- Job: pump 12.2 l/s of clean water at 7.3 m head, at 1,750 rpm, turning anticlockwise as seen from the inlet.
- Datum: the end face of the shaft sleeve, positive toward the inlet. This face stops the impeller.
- Sleeve: 31.75 mm across, behind 0, sealed by a 31.5 x 2 mm O-ring.
- Shaft: 22.2 mm across, from -1 to +35 mm, with a 4.76 mm square key whose top is 13.3 mm above the axis.
- A washer 34 mm across clamps the impeller at +36 mm.
- Seal spring: 44.6 mm bore, 50.2 mm outside. It needs centring and a seat at -3 mm, and presses with 70 N.
- Wear ring: bronze, 90.54 mm bore, from +53 to +70 mm. Fits, run-out and bending use up to 0.26 mm a side.
- Room: 81 mm radius between walls at +10.5 and +45.5 mm, 29 mm behind them and 49 mm in front, up to the inlet's 80 mm bore at +70 mm.
- Loads: 24 N m peak torque, 120 N radial.
- Water up to 105 °C at 10 bar.
- 2,000 a year.

The head fixes the diameter. At 155 mm the tip runs at π × 0.155 × 1,750/60 = 14.2 m/s. I expect a whirl of 7.0 m/s, which puts in 14.2 × 7.0/9.81 = 10.1 m and leaves 2.8 m for losses.

- **Passages:** six vanes trail by 28° at the eye and 21.5° at the tip, between two 4 mm shrouds 16 mm apart. A sand core forms these closed, curved passages, which a cutter could not reach well. Phosphor bronze casts this way and does not rust in the water.
- **Eye:** 80 mm across, so the duty enters at about 0.0122/0.00503 = 2.4 m/s.
- **Skirt:** turned to 89.9 mm. At 90 mm it would leave 0.27 mm a side in the ring, just over the 0.26 mm that the fits can use up, but only when cold. From 20 to 105 °C the bronze skirt outgrows the iron casing that holds the ring by about 45 × 7 × 10⁻⁶ × 85 = 0.03 mm a side, so it could rub by 0.02 mm at worst. The 89.9 mm leaves 0.32 mm cold and 0.29 mm hot.
- **Hub:** a 44 mm step centres the spring. A 31.9 mm socket takes the sleeve's end, and its groove squeezes the O-ring so that water stays off the shaft.
- **Bore:** turned in one chucking with the skirt, so that the two run true, then broached for the key.

The part in build123d (millimetres):

```python
"""Impeller, along X toward the inlet.

The solid's origin is the hub's end, 8 mm behind the brief's datum.
Stations (_X) count from a point 32 mm in front of that datum, so the sleeve's end face is at -32.
"""

import functools
import math
from build123d import *

BREAK = 0.6  # chamfer of machined edges
FIT = 0.04  # mean play of the key in the keyway's width
IMPELLER_X, IMPELLER_D, IMPELLER_WIDTH, SHROUD_T, EYE_D = -5, 155, 16, 4, 80
SKIRT_D = 89.9  # leaves 0.32 a side in the wear ring cold, and 0.29 at 105 degrees C
SKIRT_X = 36
HUB_X, HUB_D, NOSE_X, NOSE_D = -40, 52, 4, 34
SPRING_PILOT_D, SPRING_PILOT_L = 44, 5  # the hub's step, which centres and seats the seal's spring
SOCKET_D, HUB_RING_X, HUB_GROOVE = 31.9, -36.5, (34.85, 2.65)  # the hub takes the sleeve's end and seals on it with an O-ring
VANES, VANE_R, VANE_OFFSET, VANE_TIP_R, VANE_BLEND = 6, 60, 31, 79, 2  # one arc, which trails by 28 degrees at the eye and 21.5 at the tip
VANE_SECTIONS = [(-10, 32, 4.8), (7, 40, 4.2), (24, 48, 3.6)]  # place from the outlet's middle, radius of the leading edge, thickness
SHROUD_BACK_X, SHROUD_FRONT_X = (IMPELLER_X + side * (IMPELLER_WIDTH / 2 + SHROUD_T) for side in (-1, 1))  # outer faces at the tip
SLEEVE_END_X = -32
SHAFT_END_D = 22.225
KEY_W = 4.76
KEY_FLOOR = 8.5
KEYWAY_TOP = KEY_FLOOR + KEY_W + 0.15


def outline(corners, plane=Plane.XY):
    """A sketch through corners (u, v) or (u, v, radius)."""
    with BuildSketch(plane) as sketch:
        Polygon(*[corner[:2] for corner in corners], align=None)
        for u, v, *radius in corners:
            if radius:
                fillet(sketch.vertices().sort_by_distance((u, v, 0))[0], radius[0])
    return sketch.sketch


def half_section(origin, corners):
    """The half section of a round piece from corners (station, radius), with the piece's origin at that station."""
    return outline([(x - origin, *rest) for x, *rest in corners])


def ring(bore, outside, length, start=0):
    """The half section of a plain ring."""
    return outline([(start, bore / 2), (start + length, bore / 2), (start + length, outside / 2), (start, outside / 2)])


def vane_arc(root):
    """A vane's middle line from that radius to the tip."""
    start, end = (math.degrees(math.acos((r ** 2 - VANE_OFFSET ** 2 - VANE_R ** 2) / (2 * VANE_OFFSET * VANE_R))) for r in (root, VANE_TIP_R))
    with BuildLine() as middle:
        CenterArc((VANE_OFFSET, 0), VANE_R, start, end - start)
    return middle.edge()


def impeller_vane():
    with BuildPart() as vane:
        for x, root, thick in VANE_SECTIONS:
            with BuildSketch(Plane.YZ.offset(IMPELLER_X + x - HUB_X)):
                SlotArc(vane_arc(root), thick)
        loft()
    return vane.part


@functools.cache
def impeller_passages():
    """The cored room between the shrouds and vanes."""
    back, front, out, eye, vane = SHROUD_BACK_X + SHROUD_T, SHROUD_FRONT_X - SHROUD_T, IMPELLER_D / 2 + 10, EYE_D / 2, impeller_vane()
    with BuildPart() as room:
        revolve(half_section(HUB_X, [(back, out), (front, out), (front + 2, eye + 0.5, 14), (SKIRT_X, eye), (SKIRT_X, 0), (NOSE_X, 0), (NOSE_X, NOSE_D / 2),
                                     (back, NOSE_D / 2 + 3, 16)]), Axis.X)
        add([vane.rotate(Axis.X, 360 * k / VANES) for k in range(VANES)], mode=Mode.SUBTRACT)
        fillet(room.edges(Select.NEW), VANE_BLEND)
    return room.part


HUB_SOCKET = [(HUB_X, SOCKET_D / 2 + BREAK), (HUB_X + BREAK, SOCKET_D / 2), (SLEEVE_END_X, SOCKET_D / 2), (SLEEVE_END_X, SHAFT_END_D / 2 + BREAK), (SLEEVE_END_X + BREAK, SHAFT_END_D / 2)]

pilot, seat, (groove, wide) = SPRING_PILOT_D / 2, HUB_X + SPRING_PILOT_L, HUB_GROOVE
with BuildPart() as impeller:
    revolve(half_section(HUB_X, [
        (HUB_X, 0), (HUB_X, pilot - 1.5), (HUB_X + 2, pilot), (seat, pilot), (seat, HUB_D / 2 - BREAK), (seat + BREAK, HUB_D / 2), (SHROUD_BACK_X, HUB_D / 2, 5),
        (SHROUD_BACK_X, IMPELLER_D / 2), (SHROUD_FRONT_X, IMPELLER_D / 2), (SHROUD_FRONT_X + 2, SKIRT_D / 2, 10),
        (SKIRT_X - BREAK, SKIRT_D / 2), (SKIRT_X, SKIRT_D / 2 - BREAK), (SKIRT_X, 0)]), Axis.X)
    add(impeller_passages(), mode=Mode.SUBTRACT)
    revolve(half_section(HUB_X, [(HUB_X, 0), *HUB_SOCKET, (NOSE_X, SHAFT_END_D / 2), (NOSE_X, 0)]), Axis.X, mode=Mode.SUBTRACT)
    revolve(ring(0, groove, wide, HUB_RING_X - HUB_X - wide / 2), Axis.X, mode=Mode.SUBTRACT)  # O-ring groove
    Box(NOSE_X - HUB_X, KEY_W + FIT, KEYWAY_TOP, align=(Align.MIN, Align.CENTER, Align.MIN), mode=Mode.SUBTRACT)  # keyway, ANSI B17.1

result = impeller.part
```
